Two pipes of a pool cleaner end in a hollow head that merges their water into one hose outlet; design one of its two halves, split in the plane of the pipes, 60,000 a year. From the head's centre, z toward the hose: the 32 mm pipes, 29 mm in bore, stand at x = ±22 and end at z = -52, bonded in; a bush of 43.5 mm diameter sits at z = 48 to 62 under a 47.2 mm flange, held by a bayonet cap that reaches down to z = 48.6, and whose four beads, on radius 24.2 with gaps of 16.2 mm between them, pull up at z = 53.5. Two lens-shaped floats, 28 mm in radius and 14.6 mm thick, lie with their flat faces at x = ±42.5, out of the stream. A strap plugs in at x = 48, with a 10.3 x 4.6 mm stem up to z = -56 and two sprung arms, 3.8 mm thick and 17.2 mm across their notches, whose barbs grip a plate at z = -73.5. It takes 100 N from the hose and 0.3 bar of suction, and has to be light, as it overhangs the cleaner.

Lightness leads to a ball, 118 x 100 mm, with a wall of only 1.8 mm. At 0.3 bar that wall carries 0.03 x 59 / (2 x 1.8) = 0.5 MPa, and ten ribs stiffen it. ASA stands the sun and bonds to the pipes.

Both halves come from one tool. One side of the seam has a 1.2 x 1 mm tongue and the other its groove, so a second shell turned half round closes the first. A fin along the seam widens the bond.

The sockets are 28 mm deep, and a ring stops each pipe. A vane between the two jets runs to the middle of the ball, and two more walls shut off the float pockets. On the outlet stub, lugs 15 mm wide overlap the cap's beads by 0.8 mm: about 2 MPa at 100 N. Three collar fins cross the pipe end, two of them slotted for the strap's stem. All of it draws square to the seam, without slides.

The part in CadQuery (millimetres):

```python
"""Head shell."""

from math import radians, sqrt, tan
import cadquery as cq

DRAFT = 1  # degrees, on moulded faces
CORE_DRAFT = 0.6  # in bores and on deep ribs
WALL = 2.5
CEMENT = 0.1  # bond line
PLAY = 0.3  # between mouldings that move or click together
LEAD_IN = 0.6
FAR = 150  # reach of a cutter that runs clear of its piece
TUBE_D = 32
TUBE_PITCH = 44
TUBE_EXPOSED = 360
SOCKET_D = 39
SOCKET_DEPTH = 28
HEAD_Z = 440
BALL_X, BALL_R = 59, 50  # half axes across the tubes, and the other two
BALL_WALL = 1.8
SEAM_FIN, SEAM_T = 3.2, 2
RIBS, RIB_PITCH, RIB_Z, RIB_HEIGHT, RIB_SHORT, RIB_TIP = 10, 8, -35, 7, 2, 1.3
COLLAR_Z, COLLAR_PITCH, COLLAR_FINS, COLLAR_AXES, COLLAR_TIP = -73.5, 9.5, 3, (61, 29), 2
STOP_T, STOP_D = 2, 29.4  # ring that each tube butts on
BEAD_Z, BEAD_D, BEAD_TIP = 47, 60, 2.4
STUB_D, STUB_BORE, STUB_TOP = 48, 43.6, 62
FLOAT_X = 42.5
VANE_ROOT = 2.1  # of the splitter, and of the walls that keep the floats out of the stream; these needn't seal
PORT_Z = -33  # where each tube's bore opens into the ball
SPLITTER_TOP = 0  # vane between the two jets
TONGUE_SIZE, TONGUE_SPAN = (1.2, 1), (-28, 36)
NECK_D = 55.4
BAYONET_Z, BAYONET_DEPTH, BAYONET_H, BAYONET_FLANK = 53.5, 1, 3.6, 0.3  # four lugs on the stub over four beads in the cap
BAYONET_LUG = 15
BAYONET_TURN = 45
CLICK_R, CLICK_H = 2, 0.55  # a rib under two of the lugs clicks into a notch in the bead
STRAP_HIGH_X = 48
STRAP_T = 3.8
STRAP_RIB_H = 10.5
STEM_HALF = 2.3
NOTCH_Y = 8.6


def slope(angle):
    return tan(radians(angle))


def prism(*points):
    """A long bar along x, from its points as y, z."""
    return cq.Workplane("YZ").workplane(offset=-FAR).polyline(points).close().extrude(2 * FAR)


def blade(tip, reach, taper=DRAFT):
    """A drafted plate about z = 0, whose thickness is tip at y = reach on both sides."""
    root = tip + 2 * reach * slope(taper)
    return prism((-reach, -tip / 2), (0, -root / 2), (reach, -tip / 2), (reach, tip / 2), (0, root / 2), (-reach, tip / 2))


def turned(*points):
    """A body of revolution about z, from its points as radius, z."""
    return cq.Workplane("XZ").polyline(points).close().revolve(360, (0, 0, 0), (0, 1, 0))


def post(radius, height, place):
    """An upright cylinder that stands on place, with its seam at -y."""
    return cq.Workplane("XY").circle(radius).extrude(height).rotate((0, 0, 0), (0, 0, 1), -90).translate(place)


def tube_places(z=0):
    return [(side * TUBE_PITCH / 2, 0, z) for side in (-1, 1)]


HEAD_MOUTH_Z = TUBE_EXPOSED - HEAD_Z


def head_ball(wall=0):
    x, r = BALL_X - wall, BALL_R - wall
    return (
        cq.Workplane("XZ")
        .moveTo(-x, 0)
        .lineTo(x, 0)
        .ellipseArc(x, r, 0, 180)
        .close()
        .revolve(360, (0, 0, 0), (1, 0, 0))
        .rotate((0, 0, 0), (1, 0, 0), 90)
    )


def seam_band(side, grow):
    """The tongue (or, grown, its groove) on one side of the seam."""
    width, height = TONGUE_SIZE[0] + 2 * grow, TONGUE_SIZE[1] + grow
    span = cq.Workplane("XY").box(FAR, FAR, TONGUE_SPAN[1] - TONGUE_SPAN[0] + 2 * grow)
    return (
        cq.Workplane("XZ")
        .ellipse(BALL_X + width / 2, BALL_R + width / 2)
        .ellipse(BALL_X - width / 2, BALL_R - width / 2)
        .extrude(side * height)
        .intersect(span.translate((side * FAR / 2, 0, sum(TONGUE_SPAN) / 2)))
    )


def bayonet_cross(width):
    """Two level bars crossed on the stub's axis: the lugs' places."""
    rise = 2 * BAYONET_H
    low, high = width / 2 + rise * slope(2 * DRAFT), width / 2 - rise * slope(2 * DRAFT)
    bar = (
        cq.Workplane("XZ")
        .workplane(offset=-NECK_D / 2)
        .polyline([(-low, BAYONET_Z - rise), (low, BAYONET_Z - rise), (high, BAYONET_Z + rise), (-high, BAYONET_Z + rise)])
        .close()
        .extrude(NECK_D)
    )
    return bar.union(bar.rotate((0, 0, 0), (0, 0, 1), 90))


def click_rib():
    return post(CLICK_R, BAYONET_Z + 1 - BEAD_Z, (0, STUB_D / 2 + CLICK_H - CLICK_R, BEAD_Z))


def head_skin():
    sunk, crest = STUB_D / 2 - BAYONET_DEPTH, STUB_D / 2 + BAYONET_DEPTH
    lugs = (
        turned((sunk, BAYONET_Z - BAYONET_FLANK), (crest, BAYONET_Z + BAYONET_FLANK), (crest, BAYONET_Z + BAYONET_H - BAYONET_DEPTH), (sunk, BAYONET_Z + BAYONET_H + BAYONET_DEPTH))
        .rotate((0, 0, 0), (0, 0, 1), -BAYONET_TURN)
        .intersect(bayonet_cross(BAYONET_LUG))
    )
    neck_height = -HEAD_MOUTH_Z - BALL_R / 2
    skin = head_ball()
    for place in tube_places(HEAD_MOUTH_Z - 1):
        skin = skin.union(post(SOCKET_D / 2, neck_height, place))
    web = cq.Workplane("XY", origin=(0, 0, HEAD_MOUTH_Z - 1)).box(TUBE_PITCH, 2 * SEAM_T, neck_height, centered=(True, True, False))
    skin = skin.union(web).union(post(STUB_D / 2, STUB_TOP + 1, (0, 0, 0))).union(lugs).union(click_rib())

    above_bead = cq.Workplane("XY", origin=(0, 0, BEAD_Z)).box(FAR, FAR, FAR, centered=(True, True, False))
    seam_fin = (
        cq.Workplane("XZ")
        .workplane(offset=-SEAM_T)
        .ellipse(BALL_X + SEAM_FIN, BALL_R + SEAM_FIN)
        .extrude(2 * SEAM_T)
        .cut(above_bead)
    )
    skin = skin.union(seam_fin)

    # collar fins, the bead under the cap, and the ribs
    plates = [(COLLAR_AXES, COLLAR_Z + k * COLLAR_PITCH, COLLAR_TIP) for k in range(COLLAR_FINS)]
    plates.append(((BEAD_D / 2, BEAD_D / 2), BEAD_Z, BEAD_TIP))
    for k in range(RIBS):
        z = RIB_Z + k * RIB_PITCH
        size = sqrt(1 - (z / BALL_R) ** 2)
        plates.append(((BALL_X * size - RIB_SHORT, BALL_R * size + RIB_HEIGHT), z, RIB_TIP))
    for axes, z, tip in plates:
        plate = (
            cq.Workplane("XY")
            .workplane(offset=-WALL)
            .ellipse(*axes)
            .extrude(2 * WALL)
            .intersect(blade(tip, axes[1] + 1, CORE_DRAFT))
        )
        skin = skin.union(plate.translate((0, 0, z)))

    # one half, between drafted ends
    lean = FAR * slope(CORE_DRAFT)
    return skin.intersect(prism((0, HEAD_MOUTH_Z), (FAR, HEAD_MOUTH_Z + lean), (FAR, STUB_TOP - lean), (0, STUB_TOP)))


def head_room():
    stop_z = HEAD_MOUTH_Z + SOCKET_DEPTH
    bore_r = TUBE_D / 2 + CEMENT
    port_r = SOCKET_D / 2 - BALL_WALL
    bore = turned((0, HEAD_MOUTH_Z - 2), (bore_r + LEAD_IN, HEAD_MOUTH_Z - 2), (bore_r + LEAD_IN, HEAD_MOUTH_Z - PLAY), (bore_r, HEAD_MOUTH_Z + LEAD_IN), (bore_r, stop_z - CEMENT),
                  (STOP_D / 2, stop_z + CEMENT), (STOP_D / 2, stop_z + STOP_T), (port_r, stop_z + STOP_T + 1), (port_r, PORT_Z), (0, PORT_Z))
    bore = bore.rotate((0, 0, 0), (0, 0, 1), -90)

    lean = FAR * slope(DRAFT)
    splitter = (
        blade(VANE_ROOT, BALL_R, -CORE_DRAFT)
        .rotate((0, 0, 0), (0, 1, 0), 90)
        .intersect(prism((-FAR, -BALL_R), (FAR, -BALL_R), (FAR, SPLITTER_TOP + lean), (-FAR, SPLITTER_TOP - lean)))
    )
    float_wall = blade(VANE_ROOT, BALL_R * 0.7, -CORE_DRAFT).rotate((0, 0, 0), (0, 1, 0), 90)
    room = head_ball(BALL_WALL)
    for side in (-1, 1):
        room = room.cut(float_wall.translate((side * (FLOAT_X - VANE_ROOT / 2), 0, 0)))
    room = room.cut(splitter)

    for place in tube_places():
        room = room.union(bore.translate(place))
    room = room.union(post(STUB_BORE / 2, STUB_TOP + 2 - BALL_R * 0.7, (0, 0, BALL_R * 0.7)))

    # slots for the strap: its stem passes two collar fins, its arms the first
    for fins, thickness, half in ((2, STRAP_RIB_H, STEM_HALF + PLAY), (1, STRAP_T, NOTCH_Y)):
        z = COLLAR_Z + (fins - 1) * COLLAR_PITCH / 2
        slots = (
            cq.Workplane("ZX", origin=(0, -1, 0))
            .pushPoints([(z, side * STRAP_HIGH_X) for side in (-1, 1)])
            .rect((fins - 1) * COLLAR_PITCH + 2 * WALL, thickness + PLAY)
            .extrude(1 + half + PLAY / 2, taper=CORE_DRAFT)
        )
        room = room.union(slots)
    return room


def make_head_shell():
    return head_skin().cut(head_room()).union(seam_band(1, 0)).cut(seam_band(-1, CEMENT))


result = make_head_shell()
```
